People will pull and lift a 17 kg robot by its nose, and we need the bar that they hold. Two round posts, 10 mm across, stand 224 mm apart on the upright nose panel, which is 440 mm wide. Their ends are 26.5 mm from the panel. An M5 screw comes up through each post from inside and reaches 7.5 mm beyond its end. Any one grip may have to carry the whole robot, 170 N, and bare fingers must fit behind the bar. It lives outdoors and gets knocked. Make five a year.

A plain round bar does this job: 14 mm aluminium 6061-T6, sawn to 294 mm, faced and painted. It runs 35 mm past each post, and its ends are chamfered 0.8 mm so that they don't cut a hand.

With 170 N at mid-span the bending is 170 × 224 / 4 = 9.5 N m. Over the bar's modulus of 269 mm³ that is 35 MPa, far below what the alloy stands.

Each post sits in a flat-bottomed recess, 10.2 mm across and 2.5 mm deep. The recess gives the post a square seat on a round bar and takes sideways pulls off the screw. Below it the M5 thread is 8.7 mm deep, for the 7.5 mm of screw. The drill stops 1.5 mm short of the far side, so the gripping face stays smooth. Seated like this, the bar leaves 24 mm for fingers, which is tight in thick gloves.

CAD program (FreeCAD, mm):

```python
"""Long handle. The origin is the middle of the bar, which lies along x; z points to the nose panel, whose face is at z = 31."""

import FreeCAD as App
import Part
from FreeCAD import Vector

BAR_D = 14
BAR_END = 35
BAR_EDGE = 0.8
LONG_SPAN = 224
POST_SINK = 2.5
POST_SEAT = 10.2
BAR_TAP, BAR_DRILL = 8.7, 10
PITCH = {3: 0.5, 4: 0.7, 5: 0.8, 6: 1, 8: 1.25}


def bore(shape, x, z, d, depth):
    """A hole to the given depth below z, open to above the bar."""
    bottom = z - depth
    return shape.cut(Part.makeCylinder(d / 2, BAR_D - bottom, Vector(x, 0, bottom)))


def tapped(shape, x, z, d, depth, drilled=None):
    """A blind thread at its major diameter, and the tap drill's hole below it."""
    shape = bore(shape, x, z, d, depth)
    return bore(shape, x, z, d - PITCH[d], drilled or depth + 3 * PITCH[d])


span = LONG_SPAN
length = span + 2 * BAR_END

bar = Part.makeCylinder(BAR_D / 2, length, Vector(-length / 2, 0, 0), Vector(1, 0, 0))
bar = bar.makeChamfer(BAR_EDGE, [e for e in bar.Edges if isinstance(e.Curve, Part.Circle)])
for x in (-span / 2, span / 2):
    bar = bore(bar, x, BAR_D / 2, POST_SEAT, POST_SINK)
    bar = tapped(bar, x, BAR_D / 2 - POST_SINK, 5, BAR_TAP, BAR_DRILL)

result = bar
Part.show(result)
```
